- Walls of the clean-air chamber in a suction sweeper. Air comes up through a steel deck, passes a panel filter and leaves through a fan inlet in the front wall.
- Datum: deck top, and the rear face of the front wall.
- Front wall: separate flat steel plate, 550 wide, 434 high.
- Deck opening: 500 wide, from 15 to 200 behind the front wall.
- Filter: 508 x 184 x 120, centred 105 behind the front wall, on a steel shelf 29 up. It lifts out at the top.
- A flat steel rim lies on top, at 434.
- An outer cover fits closely over both sides, 550 apart. M6 screws hold it on each side, 197 behind the front wall, at heights 69 and 389.
- Suction: up to 1.9 kPa. It must not leak.
- 300 a year.

Front wall, shelf and rim already exist as flat plates, so what is missing is three walls. I make them from one 3 mm sheet with two bends, open to the front. That leaves no seam at the rear corners, and the remaining joints are straight welds to the deck, shelf, front wall and rim. The weld to the shelf must run unbroken, or dust gets round the filter.

At 215 mm deep outside, the box leaves 15 mm behind the filter and 13 mm in front, enough to lift it out. The width of 550 mm leaves 18 mm at each end.

Suction pulls the rear wall inward with about 450 N. Taken as a plate held at its edges, 3 mm sheet bows some 0.6 mm; 2 mm would bow about 2 mm and drum more. Mild steel S235 is enough, since stiffness decides here.

Each side has two 8 mm holes for the cover's screws, with weld nuts inside. An M6 hexagon weld nut has a collar 8 mm across, which must sit in the hole; the usual 6.6 mm clearance hole for the screw would be 1.4 mm too small. Laser cutting and bending need no tool of their own at this volume.

The model, in FreeCAD:

```python
"""Filter box. The deck's top is at z = 431, the rear face of the front wall at y = 400; +y points forward."""

import FreeCAD as App
import Part
from FreeCAD import Vector

DECK_Z = 431
BOX_X = 275
BOX_Y = 185
BOX_END = 400
BOX_Z = 865
BOX_T = 3
BEND_R = 3  # inner radius
COVER_BOLTS = [(BOX_Y + 18, z) for z in (500, 820)]
NUT_PILOT = 8  # DIN 929 M6: the collar centres the weld nut in its hole


def block(x, y, end, r):
    """A block from -x to x and y to end, its two upright edges at y rounded."""
    b = Part.makeBox(2 * x, end - y, BOX_Z - DECK_Z, Vector(-x, y, DECK_Z))
    edges = [e for e in b.Edges if e.BoundBox.ZLength > 1 and abs(e.CenterOfMass.y - y) < 0.01]
    return b.makeFillet(r, edges)


box = block(BOX_X, BOX_Y, BOX_END, BEND_R + BOX_T)
box = box.cut(block(BOX_X - BOX_T, BOX_Y + BOX_T, BOX_END + 1, BEND_R))

holes = [
    Part.makeCylinder(NUT_PILOT / 2, 2 * BOX_X + 2, Vector(-BOX_X - 1, y, z), Vector(1, 0, 0))
    for y, z in COVER_BOLTS
]
box = box.cut(holes)

result = box
Part.show(result)
```
